At each end of a servo stator, something must insulate twelve teeth and guide their coils while a needle winds 30 turns of wire, 1.09 mm over its enamel, on each. From the stack's end face and axis: teeth are 7.2 mm wide every 30°, shoe backs lie at 27.2 mm and slot floors at 40.5 mm, with 3 mm mouths that must stay open; four radial slots, 2.1 × 2.6 mm, lie at radius 43.3, in line with every third tooth. Slot paper 0.25 mm thick stands 2.8 mm out beside each tooth. At one end a ring-shaped circuit board, 52 mm inside and 82 mm outside, rests 8.5 mm above the stack, the housing's bore is 90 mm, and the rotor passes through 52 mm. The winding reaches about 120 °C; 40,000 a year serve both ends.

One ring for all twelve teeth replaces twelve loose pieces. It is injection-moulded in flame-retardant PBT with 30% glass, which stays stiff at winding temperature.

- A bridge 7.1 mm wide crosses each tooth between the papers. It is 3.8 mm high, 1 mm above the paper, and its top edges are rounded 1.2 mm for the wire.
- Posts at both ends of the bridge leave 12.1 mm, room for a layer of 11 turns (11 × 1.09 = 12.0 mm).
- The inner flanges cover the shoes but leave the mouths open.
- Posts and outer wall rise 8.5 mm and carry the board.
- Bridges are hollow underneath, with walls of 1.1 mm like the outer wall, so the moulding cools evenly.
- Four 2 mm pegs stand in the radial slots. The slots' flanks centre and clock the ring, and 0.3 mm of room inward and outward takes up shrinkage.
- The rim is 89.2 mm across and clears the housing.

The model, in CadQuery:

```python
"""Half bobbin. One end of all twelve bobbins, as a ring that is pegged to the stack; z = 0 lies on the stack's end."""

import math
import cadquery as cq

DRAFT = 1
SLOTS, TOOTH_W, SLOT_MOUTH = 12, 7.2, 3
SHOE, YOKE = 27.2, 40.5  # from the axis to the back of a tooth's shoe, and to the slot's floor
PEG_D = 2
PEG_L = 3
PEG_R = 43.3
PEG_ANGLE = 30
CUFF = 2.8
BOBBIN_IN, BOBBIN_RIM, BOBBIN_RIM_T, BOBBIN_H, BOBBIN_WALL, BOBBIN_PLAY, BOBBIN_DRAFT = 26.1, 44.6, 1.6, 8.5, 1.1, 0.05, 0.5
BRIDGE_H, BRIDGE_R = CUFF + 1, 1.2
COIL_IN = 28.1
COIL_OUT = 40.1


def polar(radius, angle):
    return radius * math.cos(math.radians(angle)), radius * math.sin(math.radians(angle))


def turned(point, angle):
    """A point of an outline, turned about the axis; it keeps its corner radius."""
    c, s = polar(1, angle)
    return (point[0] * c - point[1] * s, point[0] * s + point[1] * c, *point[2:])


def pattern(points, count):
    return [turned(p, k * 360 / count) for k in range(count) for p in points]


def lean(height, angle):
    return height * math.tan(math.radians(angle))


PEGS = pattern([polar(PEG_R, PEG_ANGLE)], 4)
HALF_SLOT = 180 / SLOTS


def beside_lane(x, width):
    """How far from a tooth's middle a lane of that width, down the middle of the slot, begins at x."""
    return lean(x, HALF_SLOT) - width / 2 / math.cos(math.radians(HALF_SLOT))


def ring(flat):
    """Corners of a polygon with a flat behind every tooth, that far from the axis."""
    return pattern([(flat, lean(flat, HALF_SLOT))], SLOTS)


def around(tool):
    """The tool at every tooth."""
    return cq.Workplane("XY").polarArray(0, 0, 360, SLOTS).eachpoint(lambda loc: tool.val().moved(loc))


def saddle():
    """Stands on the end of the tooth on +x, between two liners: a bridge with a post at each end, and a flange on the shoe."""
    half, back, shoe = TOOTH_W / 2 - BOBBIN_PLAY, YOKE + BOBBIN_WALL / 2, beside_lane(BOBBIN_IN, SLOT_MOUTH)
    top = half - lean(BRIDGE_H, BOBBIN_DRAFT)
    bridge = (
        cq.Workplane("YZ")
        .workplane(offset=SHOE)
        .polyline([(-half, 0), (half, 0), (top, BRIDGE_H), (-top, BRIDGE_H)])
        .close()
        .extrude(back - SHOE)
        .faces(">Z")
        .edges("|X")
        .fillet(BRIDGE_R)
    )
    side = [(BOBBIN_IN, shoe), (SHOE - BOBBIN_PLAY, shoe), (SHOE - BOBBIN_PLAY, half), (COIL_IN - BOBBIN_PLAY, half)]
    posts = (
        cq.Workplane("XY")
        .polyline([(x, -y) for x, y in side] + side[::-1])
        .close()
        .moveTo((back + COIL_OUT + BOBBIN_PLAY) / 2, 0)
        .rect(back - COIL_OUT - BOBBIN_PLAY, 2 * half)
        .extrude(BOBBIN_H, taper=BOBBIN_DRAFT)
    )
    return bridge.union(posts)


def bridge_hollow():
    outline = cq.Sketch().rect(COIL_OUT - COIL_IN, TOOTH_W - 2 * (BOBBIN_PLAY + BOBBIN_WALL)).vertices().fillet(1)
    return (
        cq.Workplane("XY", origin=((COIL_IN + COIL_OUT) / 2, 0, 0))
        .placeSketch(outline)
        .extrude(BRIDGE_H - BOBBIN_WALL, taper=DRAFT)
        .faces(">Z")
        .edges()
        .fillet(0.4)
    )


inner = YOKE + BOBBIN_PLAY
wall = cq.Workplane("XY").polyline(ring(inner + BOBBIN_WALL)).close().extrude(BOBBIN_H, taper=BOBBIN_DRAFT)
opening = (
    cq.Workplane("XY")
    .polyline(ring(inner))
    .close()
    .workplane(offset=BOBBIN_H)
    .polyline(ring(inner + lean(BOBBIN_H, BOBBIN_DRAFT)))
    .close()
    .loft(ruled=True)
)
pegs = cq.Workplane("XY").pushPoints(PEGS).circle(PEG_D / 2).extrude(-PEG_L)

result = (
    cq.Workplane("XY")
    .circle(BOBBIN_RIM)
    .extrude(BOBBIN_RIM_T)
    .union(wall)
    .cut(opening)
    .union(around(saddle()))
    .cut(around(bridge_hollow()))
    .union(pegs)
    .faces("<Z")
    .edges()
    .chamfer(0.3)
)
```
